- Carries the blind end of a gearbox shaft in the left wall of an oil-filled chain case.
- Datum: the case's middle plane. The wall is 3 mm sheet, from 21 to 24 mm, with a 70.3 mm hole.
- Bearing: 6206, 30 x 62 x 16 mm, lying from 30 to 46 mm. Its inner ring is pressed on the shaft, which ends flush with it; the outer ring must slide in at assembly.
- The shaft needs 0.25 mm of end float here.
- Outside the wall, a 10 mm plate leaves an opening of 90 mm around the axis.
- Radial load up to 5.7 kN, if chain and gear forces add up.
- Must line up with a second bearing in another housing, and keep oil in.
- Two per machine, 800 a year.

The bearing lies wholly outside a 3 mm wall, so it needs a stiff pot fixed to that wall. I turn it from S355 and weld it in. A closed end saves a cover and a seal, since no shaft comes through.

A 70 mm spigot, 3 mm long, centres it in the hole. Beyond that it is 82 mm across, which leaves a 10 mm wall around the bearing and 4 mm of room to the surrounding plate. The seat ends at 46.25 mm and so gives the float. A 50 mm recess, 2 mm deeper, keeps the floor off the shaft and the inner ring, while the outer ring still has a shoulder. The floor is 4.75 mm thick.

Welding would pull a finished seat out of round and out of line. The blank is therefore only roughed, and the seat is bored to 62.015 mm in the welded case, then masked for the powder coat. The load spread over 62 x 16 mm is under 6 MPa.

CAD program (build123d, mm):

```python
"""Bearing cup."""

import math
from build123d import *

LEAD_IN = 0.6  # chamfer on turned edges
EASY = 0.015  # the outer ring slides in: its seat is this much over (H7)
END_FLOAT = 0.5  # of the shaft between its two bearing seats, half at each end
BEARING_Y = 30
CASE_T, CASE_Y = 3, 24  # CASE_Y: outer face of each half


def cos(a):
    return math.cos(math.radians(a))


def sin(a):
    return math.sin(math.radians(a))


def tan(a):
    return math.tan(math.radians(a))


def polar(p, r, a):
    return (p[0] + r * cos(a), p[1] + r * sin(a))


def heading(p, q):
    return math.degrees(math.atan2(q[1] - p[1], q[0] - p[0]))


def outline(points):
    """A face through (x, y) corners; a third number rounds that corner."""
    edges, marks = [], []
    for before, p, after in zip([points[-1], *points], points, [*points[1:], points[0]]):
        corner = Vector(*p[:2])
        u, v = (Vector(*before[:2]) - corner).normalized(), (Vector(*after[:2]) - corner).normalized()
        if len(p) > 2:
            half = u.get_angle(v) / 2
            a, b = corner + u * (p[2] / tan(half)), corner + v * (p[2] / tan(half))
            edges.append(Edge.make_three_point_arc(a, corner + (u + v).normalized() * (p[2] / sin(half) - p[2]), b))
        marks.append((a, b) if len(p) > 2 else (corner, corner))
    edges += [Edge.make_line(a[1], b[0]) for a, b in zip(marks, [*marks[1:], marks[0]]) if (a[1] - b[0]).length > 1e-6]
    face = Face(Wire(edges))
    return face if face.normal_at().Z > 0 else -face


def turned(start, outside, inside=(), chamfer=LEAD_IN):
    """Half the section of a turned piece on Plane.XZ, from z = start; steps are (diameter, z where it ends). Edges are chamfered."""
    def side(steps):
        return [(d / 2, z) for (d, end), begin in zip(steps, [start, *(s[1] for s in steps)]) for z in (begin, end)]
    corners, points = side(outside) + side(inside or [(0, outside[-1][1])])[::-1], []
    for o, p, q in zip([corners[-1], *corners], corners, [*corners[1:], corners[0]]):
        size = min(chamfer, 0.45 * math.dist(o, p), 0.45 * math.dist(p, q))
        proud = p[0] > 0 and 0 < min(chamfer, LEAD_IN) <= size and (heading(p, q) - heading(o, p)) % 360 < 180
        points += [polar(p, size, heading(p, o)), polar(p, size, heading(p, q))] if proud else [p]
    return Plane.XZ * outline(points)


SPIGOT, BOSS_D = dict(boss=70, trunnion=62, rail=26, socket=22), 82
BEARINGS = {"6204": (20, 28.6, 47, 14), "6205": (25, 33.6, 52, 15), "6206": (30, 40.4, 62, 16), "6007": (35, 43.7, 62, 14)}  # bore, over the inner ring, outside, width


def bearing_seat(size):
    """A boss's bore for that bearing, and where it ends."""
    return BEARINGS[size][2] + EASY, BEARING_Y + BEARINGS[size][3] + END_FLOAT / 2


d, floor = bearing_seat("6206")
with BuildPart() as cup:
    revolve(turned(CASE_Y - CASE_T, [(SPIGOT["boss"], CASE_Y), (BOSS_D, 53)], [(d, floor), (50, floor + 2), (0, 53)]), Axis.Z)

result = cup.part
```
